This part holds an inductive limit switch on a machine frame. The mounting face is 40 mm wide with an M6 thread on its centre line, which is the datum. The switch is an M12 x 1 tube, 65 long, clamped by two nuts of 17 across flats; its axis lies 45 out from the face, square to the face's length, and it must be gripped 18 to 20 from the screw, on the side toward the target. In four of its six places a fitter has to be able to shift the switch 5 either way along the face to set the tripping point. Nothing touches the switch, so the load is its 30 g, a plug and the tug of a thin cable. Each machine has six and 60 machines are built a year, which makes 360.

An L of 2 mm DC01 does this with one bend and two openings, laser-cut, and small enough to be tumbled and zinc-plated in bulk.

The foot is 32 long with a 6.6 hole 20 from the heel. That puts the upright in the place where the switch is to be gripped and keeps the whole foot on the 40 wide face. The upright is 60 high, and its opening is centred at 45.

That opening is a slot, 22.5 x 12.5: the tube's diameter with a little play, drawn out by 5 each way along the face. The nuts, 17 across flats, still bear on both sides of it. With the bracket 40 wide, 8.75 of sheet remains at each end of the slot and the same above it. The sensing distance needs no slot of its own, since the two nuts set it along the thread.

The part in CadQuery (millimetres):

```python
"""Switch bracket."""

import cadquery as cq

CLEARANCE = {3: 3.4, 4: 4.5, 5: 5.5, 6: 6.6, 8: 9, 10: 11}
CELL = 40
LIGHT, LIGHT_R = 2, 2
SWITCH_OUT = 45
SWITCH_SCREW = 20
SWITCH_ADJUST = 5


def angle(foot, height, width, t, r):
    """An L with its heel on the y axis: the foot along +x, the upright along +z."""
    return (
        cq.Workplane("XZ")
        .polyline([(0, 0), (foot, 0), (foot, t), (t, t), (t, height), (0, height)])
        .close()
        .extrude(width / 2, both=True)
        .edges("|Y")
        .edges(cq.selectors.NearestToPointSelector((t, 0, t)))
        .fillet(r)
        .edges("|Y")
        .edges(cq.selectors.NearestToPointSelector((0, 0, 0)))
        .fillet(r + t)
    )


screw_hole = (
    cq.Workplane("XY")
    .center(SWITCH_SCREW, 0)
    .circle(CLEARANCE[6] / 2)
    .extrude(LIGHT)
)
switch_slot = (
    cq.Workplane("YZ")
    .center(0, SWITCH_OUT)
    .slot2D(12.5 + 2 * SWITCH_ADJUST, 12.5)
    .extrude(LIGHT)
)

bracket = (
    angle(SWITCH_SCREW + 12, SWITCH_OUT + 15, CELL, LIGHT, LIGHT_R)
    .cut(screw_hole)
    .cut(switch_slot)
)

result = bracket
```
